- Base of a ball launcher that hangs on a table's end or stands on the floor. It gathers 40 mm balls and leads them to a feed column. 3,000 a year.
- Datum: centre of the footprint on the floor; x right, y rearward, z up.
- Column foot: x ±24.3, y -31 to 108, standing at z 30. A gear cover on its right reaches x 32.4 and y 79, and a screw head on it x 34.8. Balls enter from the front, 44 mm wide, at y -31, z 50.
- Two folding troughs: M5 bolts at x ±108, z 169, front and rear, with lug faces at y ±131. The lugs end in a 19 mm radius. Folded, they drop 20 mm and must lock; open, they rest turned out by 85°.
- Table mount: 8 mm hinge pin, 124 long with 0.8 mm chamfers, at y -120, z 198. Its plate, 86 wide, hangs down to z 130 between y -139 and -119. Behind it, two M4 screw heads reach y -114.9 at x ±30.5, z 154. Swung up for storage, the mount rests on the rim at z 186. Two 12 mm legs at x ±30.5 press on the front at z 96.
- Rear wall: a holder for net poles, on M4 bolts at x ±40, z 104. M4 bolts at x ±54, z 172 pass through it too and hold the column with wing nuts.
- Hanging load: 92 N on the pin, 73 N on both legs together. Balls: 3.2 N.
- The table's edge is at y -139.

One piece has to hold five neighbours in line, so I mould the tub whole in ABS: 3 mm walls, hollow underneath, with slides for the cross holes.

The trough's floor lies at about z 110 by the side walls. In the middle it falls from 106 at the rear to 82 in front, so balls run inward and forward. From there a 22° ramp takes them back to the column's inlet. The column stands in a well, widened on the right for the gear cover.

Round-bottomed pockets lock the folded lugs, and sloping ledges carry them when open. The front has a recess for the mount's plate and two channels for its legs. The recess is 20.5 mm deep, which clears the mount's screw heads by 1.05 mm. A depth of 19.5 mm would leave them only 0.05 mm, less than a moulding's scatter, so they could touch before the legs do. Two hollow ears hold the hinge pin. In each ear it bears on 3 mm of the inner wall and 0.9 mm of the outer one, so its 92 N press on them with about 1.5 MPa.

Lock nuts sit between moulded ribs, which keep them from turning. The trough bolts' nuts stay there by themselves; the two at z 104 slide in from below and need a finger until their bolts catch. Above z 153 the walls are single, which leaves the trough bolts' nuts within reach. The front and rear walls draft by 1°, the sides lean 4.6°.

The part in CadQuery (millimetres):

```python
"""Tub."""

import math
import cadquery as cq

DRAFT = 0.6  # on ribs, lug seats and the inside of the single walls
TUB_WALL = 3
TUB_X, TUB_Y, TUB_CORNER = 154, 137, 12  # half sizes at the feet
TUB_LEAN, TUB_DRAFT = 4.6, 1  # of the side walls, and of the front and rear walls
RIM_Z, SKIRT_Z, SHOULDER_R = 186, 24, 16
GATE_WIDTH = 14
FOOT_TOE, FOOT_ROOT = 14, 25  # length of a foot along each wall
SADDLE = [(-137, 200), (-66, 113, 45), (66, 113, 45), (137, 200)]  # the ball trough where it leaves the side wall
GUTTER = [(-135, 200), (-72, 82, 30), (72, 106, 30), (135, 200)]  # and in the middle, falling to the front
SHELF_Z, SHELF_X = 153, 122  # the walls are single above this, so that the nuts can be reached
WELL_Z, WELL_X, WELL_FRONT, PIT_X, PIT_BACK = 30, 25, -94, 35.5, 80  # takes the column's foot and its gear cover
EAR_IN, EAR_OUT, EAR_TOP, EAR_BACK = 44, 63, 206, -102
RECESS_DEPTH, RECESS_EDGE, RECESS_LOW = 20.5, 149, 127  # clears the screw heads behind the mount's plate by 1
CHANNEL_R, CHANNEL_END, RECESS_BLEND = 12, 61, 2
PIVOT_X, PIVOT_Z, WING_LIFT, WING_OPEN = 108, 169, 20, 85
LUG_R = 19
LUG_SEAT = 131
HINGE_Y = -120
HINGE_Z = 198
HINGE_D = 8
TUBE_D = 12
LEG_X = 30.5
LEG_Y = 10
LEG_BEND = 102
WAY_HALF = 22
RISER_Y = 64
COLUMN_NOSE = -31
COLUMN_BACK = 108
STAY_X = 54
STAY_Z = 172
ROTOR_PITCH, ROTOR_Z, RAMP = 40, 95, 22
ROTOR_Y = RISER_Y - ROTOR_PITCH
HOLDER_BOLTS, STAYS = [(-40, 104), (40, 104)], [(-STAY_X, STAY_Z), (STAY_X, STAY_Z)]
SIDE, FRONT, PLAN = cq.Plane.named("YZ"), cq.Plane.named("XZ"), cq.Plane.named("XY")


def tan(degrees):
    return math.tan(math.radians(degrees))


def facing(plane):
    """1 if the plane's normal points up its main axis, -1 if down."""
    return math.copysign(1, sum(plane.zDir.toTuple()))


def level(plane, at):
    return cq.Plane(plane.origin + plane.zDir * (at * facing(plane)), plane.xDir, plane.zDir)


def rect(u0, u1, v0, v1, radius=0):
    return [(u0, v0, radius), (u1, v0, radius), (u1, v1, radius), (u0, v1, radius)]


def both_sides(half):
    """A symmetric outline from its half at u > 0."""
    return [*half, *((-p[0], *p[1:]) for p in reversed(half) if p[0])]


def flipped(points, u=1, v=1):
    return [(u * p[0], v * p[1], *p[2:]) for p in points]


def sketch(plane, at, corners, grow=0):
    """A closed outline through corners (u, v) or (u, v, radius), moved outward by grow."""
    spots = [cq.Vector(p[0], p[1]) for p in corners]
    sense = math.copysign(1, sum(a.cross(b).z for a, b in zip(spots, spots[1:] + spots[:1])))
    turns = []
    for before, spot, after, corner in zip(spots[-1:] + spots, spots, spots[1:] + spots[:1], corners):
        come, go = (spot - before).normalized(), (after - spot).normalized()
        spot = spot + cq.Vector(come.y + go.y, -come.x - go.x) * (sense * grow / (1 + come.dot(go)))
        if len(corner) > 2 and corner[2]:
            radius = max(corner[2] + grow * sense * math.copysign(1, come.cross(go).z), 0.3)
            half = math.acos(come.dot(go)) / 2
            turns.append((
                spot - come * (radius * math.tan(half)),
                spot + (go - come).normalized() * (radius * (1 / math.cos(half) - 1)),
                spot + go * (radius * math.tan(half)),
            ))
        else:
            turns.append((spot,))
    edges = []
    for turn, following in zip(turns, turns[1:] + turns[:1]):
        if len(turn) > 1:
            edges.append(cq.Edge.makeThreePointArc(*turn))
        if (following[0] - turn[-1]).Length > 1e-5:
            edges.append(cq.Edge.makeLine(turn[-1], following[0]))
    return cq.Wire.assembleEdges(edges).moved(cq.Location(level(plane, at)))


def loft(sections):
    return cq.Workplane(obj=cq.Solid.makeLoft(sections, True))


def pad(plane, corners, start, end, draft=0, grow=0):
    """Extrudes an outline from one level to another; it narrows on the way by draft, or widens if that is negative."""
    outline = sketch(plane, start, corners, grow)
    if draft:
        return loft([outline, sketch(plane, end, corners, grow - abs(end - start) * tan(draft))])
    way = level(plane, end).origin - level(plane, start).origin
    return cq.Workplane(obj=cq.Solid.extrudeLinear(outline, [], way))


def pins(plane, places, d, start, end):
    """Round pins of diameter d, to cut holes."""
    return cq.Workplane(level(plane, start)).pushPoints(places).circle(d / 2).extrude((end - start) * facing(plane))


def tub_face(z):
    """Distance of the front or rear wall's outside from the middle."""
    return TUB_Y - z * tan(TUB_DRAFT)


def ramp_z(y):
    """Height of the ramp down which the balls roll to the column."""
    return ROTOR_Z - (ROTOR_PITCH + WAY_HALF) / math.cos(math.radians(RAMP)) + (ROTOR_Y - y) * tan(RAMP)


def lug_seat(side):
    """The sunk face for a folding trough's lug in the front (-1) or rear (1) wall; its level 0 is the seat."""
    return cq.Plane((0, side * (LUG_SEAT + RIM_Z * tan(DRAFT)), 0), (1, 0, 0), (0, -1, -side * tan(DRAFT)))


SKIRT_GAPS = [(FRONT, TUB_X), (SIDE, TUB_Y)]


def skirt_gap(half):
    return both_sides([(half - FOOT_TOE + 5, -SKIRT_Z / 2), (half - FOOT_ROOT, SKIRT_Z, 3)])


def tub_body(inset):
    """The tub as a solid, all its faces but the bottom moved in by inset."""
    ledge = PIVOT_Z - LUG_R / math.sin(math.radians(WING_OPEN))
    pocket = [
        (PIVOT_X - LUG_R - 1.1, 220),
        (PIVOT_X - LUG_R - 0.2, PIVOT_Z - WING_LIFT - LUG_R, LUG_R - 0.5),
        (PIVOT_X + LUG_R + 0.2, PIVOT_Z - WING_LIFT - LUG_R, LUG_R - 0.5),
        (PIVOT_X + LUG_R + 0.4, ledge + (LUG_R + 0.4) * tan(90 - WING_OPEN)),
        (PIVOT_X + 60, ledge + 60 * tan(90 - WING_OPEN)),
        (PIVOT_X + 60, 220),
    ]
    wall = cq.Plane((0, -TUB_Y, 0), (1, 0, 0), (0, -1, tan(TUB_DRAFT)))
    tub = loft([
        sketch(PLAN, z, rect(-TUB_X + z * tan(TUB_LEAN), TUB_X - z * tan(TUB_LEAN), -tub_face(z), tub_face(z), TUB_CORNER), -inset)
        for z in (-inset, EAR_TOP - inset)
    ])

    # the trough, round the block that carries the hinge
    side = [(PIVOT_X - LUG_R - 4, LUG_SEAT), (PIVOT_X - LUG_R - 4, LUG_SEAT - TUB_WALL), (SHELF_X, LUG_SEAT - TUB_WALL, 4)]
    shelves = pad(
        PLAN, both_sides(flipped(side, v=-1) + side[::-1]), RIM_Z + 10, 110, DRAFT, inset + 10 * tan(DRAFT)
    ).intersect(pad(SIDE, both_sides([(60, SHELF_Z - 25), (140, SHELF_Z + 5), (140, 220)]), -140, 140, grow=inset))
    trough = (
        pad(FRONT, both_sides([(175, 240), (175, 168), (143, 168), (143, RIM_Z, SHOULDER_R)]), -150, 150, grow=inset)
        .union(loft([sketch(SIDE, x, section, inset) for x, section in ((-165, SADDLE), (-20, GUTTER), (20, GUTTER), (165, SADDLE))]))
        .union(shelves)
        .cut(pad(PLAN, rect(-EAR_OUT - 2, EAR_OUT + 2, -160, EAR_BACK + 2, 5), 100, 230, TUB_DRAFT, -inset))
    )
    tub = tub.cut(trough)

    # the well, with the ramp in its front part
    throat = [(WAY_HALF, WELL_FRONT, 4), (WAY_HALF, COLUMN_NOSE - 1.5)]
    right = [*throat, (PIT_X, COLUMN_NOSE - 1.5, 4), (PIT_X, PIT_BACK, 4), (WELL_X, PIT_BACK), (WELL_X, COLUMN_BACK + 0.5)]
    left = [*throat, (WELL_X, COLUMN_NOSE - 1.5), (WELL_X, COLUMN_BACK + 0.5)]
    ramp = [(-110, 0), (COLUMN_NOSE + 0.3, 0), (COLUMN_NOSE - 0.8, ramp_z(COLUMN_NOSE) + 0.5), (-110, ramp_z(-110) + 0.5)]
    well = pad(PLAN, right + flipped(left, -1)[::-1], WELL_Z - inset, 170, -TUB_DRAFT, inset)
    tub = tub.cut(well.cut(pad(SIDE, ramp, -60, 60, grow=-inset)))

    # recess and channels for the table mount
    recess = both_sides([(0, RECESS_LOW, 75), (EAR_IN, RECESS_EDGE, 3), (EAR_IN + 0.8, 220)])
    tub = tub.cut(pad(wall, recess, -20, RECESS_DEPTH + inset, grow=inset))
    tub = tub.cut(pad(FRONT, both_sides([(EAR_IN + 0.3, RIM_Z), (EAR_IN + 1, 220)]), -150, EAR_BACK + 10, grow=inset))
    touch = HINGE_Z - LEG_BEND  # the legs bear on the channels here
    axis_y = HINGE_Y - LEG_Y + TUBE_D / 2 - CHANNEL_R - (touch - CHANNEL_END) * tan(TUB_DRAFT)
    profile = [
        (0, -CHANNEL_R - inset),
        (CHANNEL_R + inset - CHANNEL_R * tan(TUB_DRAFT), -CHANNEL_R - inset, CHANNEL_R + inset - 1),
        (CHANNEL_R + inset + 100 * tan(TUB_DRAFT), 100),
        (0, 100),
    ]
    middle = cq.Plane((0, 0, 0), (0, -1, 0), (-1, 0, 0))
    channel = cq.Workplane(middle).add(sketch(middle, 0, profile)).toPending().revolve(360, (0, 0, 0), (0, 1, 0))
    for s in (-1, 1):
        tub = tub.cut(channel.translate((s * LEG_X, axis_y, CHANNEL_END)))
    if not inset:
        tub = (
            tub.faces()
            .filter(lambda face: face.normalAt().dot(wall.zDir) > 0.9999)
            .sort(lambda face: face.Area())[-1]
            .edges()
            .filter(lambda edge: abs(edge.Center().x) < EAR_IN + 2 and edge.Center().z > SKIRT_Z)
            .fillet(RECESS_BLEND)
        )

    # pockets that lock the folding troughs upright, and ledges on which they lie when open
    for u in (-1, 1):
        for v in (-1, 1):
            tub = tub.cut(pad(lug_seat(v), flipped(pocket, u), -v * inset, v * 20, grow=inset))
    return tub


def pivot_nut_pocket(x, side):
    """An M5 lock nut drops in from above: two hooked ribs keep it from turning, and it stands on a third."""
    wall = LUG_SEAT - TUB_WALL
    hook = [(4.15, wall + 1), (4.15, wall - 6.7), (2.75, wall - 6.7), (2.75, wall - 8.3), (5.9, wall - 8.3), (5.9, wall + 1)]
    ribs = cq.Workplane()
    for rib, top in ((hook, 6), (flipped(hook, -1), 6), (rect(-0.7, 0.7, wall - 4.8, wall + 1), -4.65)):
        ribs.add(pad(PLAN, [(x + p[0], side * p[1]) for p in rib], PIVOT_Z + top, SHELF_Z - 8, -DRAFT))
    return ribs


def holder_nut_channel(x, z):
    """An M4 lock nut slides up between two ribs to a third."""
    wall = tub_face(z) - TUB_WALL
    ribs = cq.Workplane()
    for near, far, low in ((3.65, 5.1, -6), (-5.1, -3.65, -6), (-0.6, 0.6, 4.1)):
        ribs.add(pad(PLAN, rect(x + near, x + far, wall - 4.2, wall + 1), z + low, SHELF_Z - 0.5, -DRAFT))
    return ribs


tub = tub_body(0)
for x in (-PIVOT_X, PIVOT_X):
    for side in (-1, 1):
        tub = tub.union(pivot_nut_pocket(x, side))
tub = tub.cut(tub_body(TUB_WALL))
for place in HOLDER_BOLTS:
    tub = tub.union(holder_nut_channel(*place))
for plane, half in SKIRT_GAPS:
    for side in (-1, 1):
        tub = tub.cut(pad(plane, skirt_gap(half), side * 100, side * 170))
for side in (-1, 1):
    tub = tub.cut(pins(FRONT, [(-PIVOT_X, PIVOT_Z), (PIVOT_X, PIVOT_Z)], 5.4, side * 125, side * 140))
tub = tub.union(pad(FRONT, rect(-GATE_WIDTH / 2, GATE_WIDTH / 2, SKIRT_Z, SKIRT_Z + TUB_WALL), TUB_Y - 2, TUB_Y))  # land for the gate
tub = tub.cut(pins(FRONT, STAYS + HOLDER_BOLTS, 4.5, 125, 140))
tub = tub.cut(pins(SIDE, [(HINGE_Y, HINGE_Z)], HINGE_D + 0.25, -70, 70))

result = tub
```
